A spray pump of 0.39 kg hangs under a drone's plastic tank, and its feet don't match the tank's bosses. Design the adapter between them. From the centre of both patterns, with y along the pump, the tank has four M5 threads on 76 × 42 mm, in 20 mm bosses that stand 3 mm proud of its flat floor. The pump's foot, 38 × 46 mm, has four M4 threads on 28 × 36 mm. Its body is up to 58 mm wide. A landing at 3 g pulls with about 12 N. The place is wet with pesticide. One per craft, 300 a year.

Two hole patterns in one plane need only a flat plate. I laser-cut it from 1.5 mm 5052-H32, which stands up well to wet service, and anodise it. With 12 N to carry, the thickness is ample.

The pump is screwed on first, from above. The M4 button heads are 2.2 mm high and sit in the 3 mm space that the bosses leave, so they clear the tank by 0.8 mm. Then the plate goes up on four M5 screws from below. Their heads begin 33 mm from the centreline, outside the pump's 29 mm, so a key reaches them with the pump in place.

The outline is 96 × 62 mm with 8 mm corners: 10 mm from each M5 centre to the edge, the radius of a boss. Holes are 5.5 and 4.5 mm.

CAD program (CadQuery, mm):

```python
"""Pump plate."""

import cadquery as cq

CLEAR = {3: 3.4, 4: 4.5, 5: 5.5, 6: 6.6}
SHEET_T = 1.5
PUMP_PLATE = (96, 62)
PUMP_BOSSES = (76, 42)
PUMP_SCREWS = (28, 36)

result = (
    cq.Workplane("XY")
    .box(*PUMP_PLATE, SHEET_T, centered=(True, True, False))
    .edges("|Z")
    .fillet(8)
    .faces(">Z")
    .workplane(origin=(0, 0, SHEET_T))
    .rarray(*PUMP_BOSSES, 2, 2)
    .hole(CLEAR[5])
    .faces(">Z")
    .workplane(origin=(0, 0, SHEET_T))
    .rarray(*PUMP_SCREWS, 2, 2)
    .hole(CLEAR[4])
)
```
